Behind the dust plate of a gripper, a thin plastic wiper rides on each moving finger and must stay pressed lightly against the plate. This part does the pressing, and blocks the gap round the finger.

The finger is 6 x 20 mm with 0.5 mm chamfers on its corners. It rises from a ledge of 8.4 x 23 mm, with a 1 mm radius at its root. The wiper's rear face is 1 mm ahead of the ledge. The part travels with finger and wiper, so nothing slides on it, but its push becomes friction between wiper and plate, and must stay small. It goes on over the finger's free end, and is changed when the plate is off.

Expect dust and fine chips, 10 to 50 °C, and a yearly need of 800.

A light, even push over a gap that varies a little calls for something very soft, so this is a ring of foam, cut by laser from 1.5 mm sheet. Squeezed into the 1 mm gap, it gives up a third of its thickness over the flat of the ledge, and about half at its inner edge, where the root radius lifts it by 0.3 mm. That keeps it in touch with both faces.

The opening is 6.6 x 20.6 mm, 0.3 mm clear of the finger on each side. That is less than the 1 mm root radius, so the ring's inner edge rides on the radius and centres itself; it needs no groove or glue.

The rim is 1.5 mm wide all round, which makes the outside 9.6 x 23.6 mm. It stands a little over the ledge's edge. A narrow rim keeps the squeezed area small, and with it the wiper's drag on the plate.

The model, in CadQuery:

```python
"""Jaw seal."""

import cadquery as cq

LEAD_IN = 0.5
FINGER_T = 6
FINGER_W = 20
JAW_SEAL_RIM, JAW_SEAL_T, JAW_SEAL_PLAY = 1.5, 1.5, 0.3  # it centres on the finger's root radius

length, width = FINGER_T + 2 * JAW_SEAL_PLAY, FINGER_W + 2 * JAW_SEAL_PLAY
opening = (
    cq.Workplane("XY")
    .rect(length, width)
    .extrude(JAW_SEAL_T)
    .edges("|Z")
    .fillet(LEAD_IN + JAW_SEAL_PLAY)
)
seal = (
    cq.Workplane("XY")
    .rect(length + 2 * JAW_SEAL_RIM, width + 2 * JAW_SEAL_RIM)
    .extrude(JAW_SEAL_T)
    .edges("|Z")
    .fillet(JAW_SEAL_RIM)
    .cut(opening)
)

result = seal
```
